- Links the rollers of a hand-turned ball intake: three in a row on each side, six a year.
- Neighbours: copies of itself at 16 mm, and for the middle one also a 24-tooth gear at 20 mm. Module 1, 20 degrees, teeth 3.8 mm wide and 0.8 mm above the pitch line, in a plane 4.1 mm above the beam's top.
- Four sit on roller spindles that pass right through, two on the 7.8 mm long ends of pins. Both are cross axles, 4.78 mm across with ribs of 1.84 mm.
- Must be pushed on and pulled off by hand, without a screw.
- Load: 0.1 N m from finger and thumb on one spindle, all of which may go through one mesh.
- Speed: about 60 rpm, dry.
- Room along the axis: 8.1 mm above the beam, where a flat stay lies over the three gears of the left side.

With 0.1 N m at a pitch radius of 8 mm, the tooth force is 12.5 N. On a 3.8 mm wide tooth that makes about 11 MPa at the root, well within PA12. Sintering from powder suits six pieces, and the axis stands upright in the build so that teeth and bore keep their outline.

The gear is small: inside the rim only 5.7 mm of radius is left. A round hub of 6.6 mm fills the middle and is 7.8 mm long, for a full grip on the axle. A 10 mm slit through hub and web lets the bore spring, with 0.08 mm of grip on the ribs' tips. It stops short of the rim, so the toothed ring stays whole.

Four 3.1 mm windows lie between the arms of the bore. At the hub's edge, the 1.4 mm web left between them has about 14 mm² to carry 100 / 3.3 = 30 N, about 2 MPa.

The part in CadQuery (millimetres):

```python
"""Gear 16: axis along Z, with z = 0 in the middle of the teeth, 4.1 mm above the beam's top."""

from math import acos, cos, degrees, pi, radians, sin, tan
import cadquery as cq

PITCH = 8.0
GAP = 0.2  # between neighbours
WIDTH = PITCH - GAP
LEAD_IN = 0.3
AXLE_D = 4.78
AXLE_RIB = 1.84
SLIT_GRIP, BORE_PLAY = 0.08, 0.06  # a slit cross bore grips only the tips of the ribs
MODULE, PRESSURE_ANGLE, ADDENDUM, DEDENDUM, THINNING = 1.0, 20, 0.8, 1.2, 0.12
ROLLER_TEETH = 16
FACE, WEB, RIM, BOSS_D = 3.8, 1.4, 1.1, 6.6
EYE_D, EYE_R, SHORT_SLIT_L = 3.1, 4.3, 10.0  # the four windows and the slit of a roller gear
SLIT_W = 1.2


def polar(radius, angle):
    return radius * cos(radians(angle)), radius * sin(radians(angle))


def turned(*points):
    """The solid that an outline of (radius, z) points sweeps about Z."""
    return cq.Workplane("XZ").polyline(points).close().revolve(360, (0, 0), (0, 1))


def cross_bore(low, high, grip):
    """A cross bore with a lead-in at each face."""
    levels = [(low, LEAD_IN), (low + LEAD_IN, 0), (high - LEAD_IN, 0), (high, LEAD_IN)]
    flank = [((AXLE_RIB + BORE_PLAY) / 2 + wider, z) for z, wider in levels]
    outline = flank + [(-x, z) for x, z in reversed(flank)]
    rib = cq.Workplane("XZ", origin=(0, PITCH / 2, 0)).polyline(outline).close().extrude(PITCH)
    tips = turned((0, low), *[((AXLE_D - grip) / 2 + wider, z) for z, wider in levels], (0, high))
    return rib.union(rib.rotate((0, 0, 0), (0, 0, 1), 90)).intersect(tips)


def slit_bore(length):
    """A gear's cross bore, with a slit along X that lets it spring."""
    return (
        cq.Workplane("XY", origin=(0, 0, -WIDTH / 2))
        .slot2D(length, SLIT_W)
        .extrude(WIDTH)
        .union(cross_bore(-WIDTH / 2, WIDTH / 2, SLIT_GRIP))
    )


def teeth(count, width):
    """An involute wheel, with a tooth on +X."""
    angle = radians(PRESSURE_ANGLE)
    pitch = MODULE * count / 2
    base, tip, root = pitch * cos(angle), pitch + MODULE * ADDENDUM, pitch - MODULE * DEDENDUM

    def flank(radius, side, middle):
        roll = acos(min(base / radius, 1))
        half = (pi / 2 - THINNING) / count + tan(angle) - angle - tan(roll) + roll
        return polar(radius, middle + side * degrees(half))

    halfway = (base + tip) / 2
    wheel = cq.Workplane("XY", origin=(0, 0, -width / 2)).moveTo(*flank(root, -1, 0))
    for k in range(count):
        middle = 360 * k / count
        if k > 0:
            wheel = wheel.lineTo(*flank(root, -1, middle))
        wheel = (
            wheel.lineTo(*flank(base, -1, middle))
            .threePointArc(flank(halfway, -1, middle), flank(tip, -1, middle))
            .lineTo(*flank(tip, 1, middle))
            .threePointArc(flank(halfway, 1, middle), flank(base, 1, middle))
            .lineTo(*flank(root, 1, middle))
        )
    return wheel.close().extrude(width)


def rimmed(count):
    """A toothed rim on a thin web."""
    inside = MODULE * (count / 2 - DEDENDUM) - RIM
    pocket = cq.Workplane("XY", origin=(0, 0, WEB / 2)).circle(inside).extrude(FACE)
    return teeth(count, FACE).cut(pocket).cut(pocket.mirror("XY"))


boss = cq.Workplane("XY").cylinder(WIDTH, BOSS_D / 2)
eyes = (
    cq.Workplane("XY", origin=(0, 0, -WIDTH / 2))
    .polarArray(EYE_R, 45, 360, 4)
    .circle(EYE_D / 2)
    .extrude(WIDTH)
)

result = rimmed(ROLLER_TEETH).union(boss).cut(eyes).cut(slit_bore(SHORT_SLIT_L))
```
